Each suction cup of a glass lifter needs a rigid back that carries its rubber seal and is airtight. Measured from the rear face, the seal's bearing ring touches the glass at 17 mm; it sits on a rim between 88 and 113 mm radius. Behind lies a 6 mm bracket with M6 screws at ±36 and ±42 mm that reach 8 mm past it. A G1/4 valve and a G1/4 plug screw in from behind, 70 mm to either side of centre. Vacuum presses the cup on with 3.7 kN, and with one circuit lost a cup carries 1.23 kN. Make 240 a year.

The threads set the thickness here, since 70 kPa hardly bends a plate this small. The M6 holes must not break through into the vacuum. Drilled 11.3 mm deep with a 1.5 mm point, they leave 2.2 mm in a 15 mm middle. That depth also gives the G1/4 ports, which do go through, a full thread.

The rim needs no threads, so it is only 10 mm thick. This saves weight at the end of the arms and makes room for the rubber. The step slopes from 86 to 84 mm radius and stays clear of the seal's inner edge. The middle ends 2 mm below the seal's bearing ring, so metal doesn't touch the glass.

The shape is round, so I turn it to 226 mm diameter from a sawn disc of 6061, then drill and tap it. Aluminium keeps four such plates light. Powder coating finishes it.

The model, in CadQuery:

```python
"""Cup plate."""

import cadquery as cq

SIDES = (-1, 1)
M6, M6_CORE = 6, 5
G14 = 13.157
CUP_SCREWS = (36, 42)
CUP_R, CUP_RIM_T, CUP_T, CUP_BOSS_R, PORT_R = 113, 10, 15, 84, 70


def half_section(points):
    """The section of a turned piece about z, from (radius, z) points."""
    return cq.Workplane("XZ").polyline(points).close()


def tapped(size, core, depth, thread):
    """A blind tapped hole up from z = 0; depth is that of its full core diameter."""
    points = [
        (0, 0),
        (size / 2, 0),
        (size / 2, thread),
        (core / 2, thread),
        (core / 2, depth),
        (0, depth + 0.3 * core),
    ]
    return half_section(points).revolve(360, (0, 0, 0), (0, 1, 0))


def grid(a, b):
    return [(s * a, t * b) for s in SIDES for t in SIDES]


CUP_PROFILE = [(0, 0), (CUP_R - 0.5, 0), (CUP_R, 0.5), (CUP_R, CUP_RIM_T), (CUP_BOSS_R + 2, CUP_RIM_T), (CUP_BOSS_R, CUP_T), (0, CUP_T)]

part = half_section(CUP_PROFILE).revolve(360, (0, 0, 0), (0, 1, 0))

screw_hole = tapped(M6, M6_CORE, 11.3, 9.7)
for x, y in grid(*CUP_SCREWS):
    part = part.cut(screw_hole.translate((x, y, 0)))

ports = (
    cq.Workplane("XY")
    .pushPoints([(s * PORT_R, 0) for s in SIDES])
    .circle(G14 / 2)
    .extrude(CUP_T)
)

result = part.cut(ports)
```
